We need a guide across the front of a welded machine base, so that customers can slide in pallet stop rails from either side. The rails are 80 mm square tubes with corners rounded by 6 mm or more.

It lives in a steel channel that is open downward: 243 mm wide inside, 6 mm inside bend radius, with 154 mm clear between its roof and a floor plate. Frames close the channel's ends, except for a 90 mm square at the upper front corner, and their outer faces are 1,254 mm apart. The rails enter flush there. Keep the rear 140 mm of the channel's width free for levelling feet.

A rail may also serve as an outrigger. Allow 2 kN m of bending at either end. The base is powder coated after welding. 300 a year.

One straight tube does the whole job: it guides a rail from either end and carries its bending along the channel. Two short sockets would need lining up before welding.

A standard 90 x 90 x 4 box tube in S235 has an 82 mm bore, which leaves the 80 mm rail 1 mm on each side. Its inner corners of 4 mm clear the rail's 6 mm. The weld bead inside such a tube can stand 1 mm or more into the bore and jam a rail, so the tube must be ordered with this bead removed.

With a section modulus of about 36,000 mm³, 2 kN m gives 56 MPa, far below the 235 MPa yield.

The outer corners have a radius of 8 mm, so the tube seats against both roof and front wall without touching the channel's 6 mm bend. That leaves 153 mm free behind it.

It is sawn to 1,254 mm, flush with both frames. It has no holes, so sawing is the only operation before it is welded in and coated with the base.

CAD program (CadQuery, mm):

```python
"""Rail socket."""

import cadquery as cq

BAR_LENGTH = 1260
SOCKET, SOCKET_WALL, SOCKET_R = 90, 4, 8  # takes the pallet stop rails
COVER_T = 3
BAR_END = BAR_LENGTH / 2 - COVER_T


def make_rail_socket():
    bore = SOCKET - 2 * SOCKET_WALL
    outer = (
        cq.Workplane("XY")
        .rect(SOCKET, SOCKET)
        .extrude(BAR_END, both=True)
        .edges("|Z")
        .fillet(SOCKET_R)
    )
    inner = (
        cq.Workplane("XY")
        .rect(bore, bore)
        .extrude(BAR_END, both=True)
        .edges("|Z")
        .fillet(SOCKET_R - SOCKET_WALL)
    )
    return outer.cut(inner)


result = make_rail_socket()
```
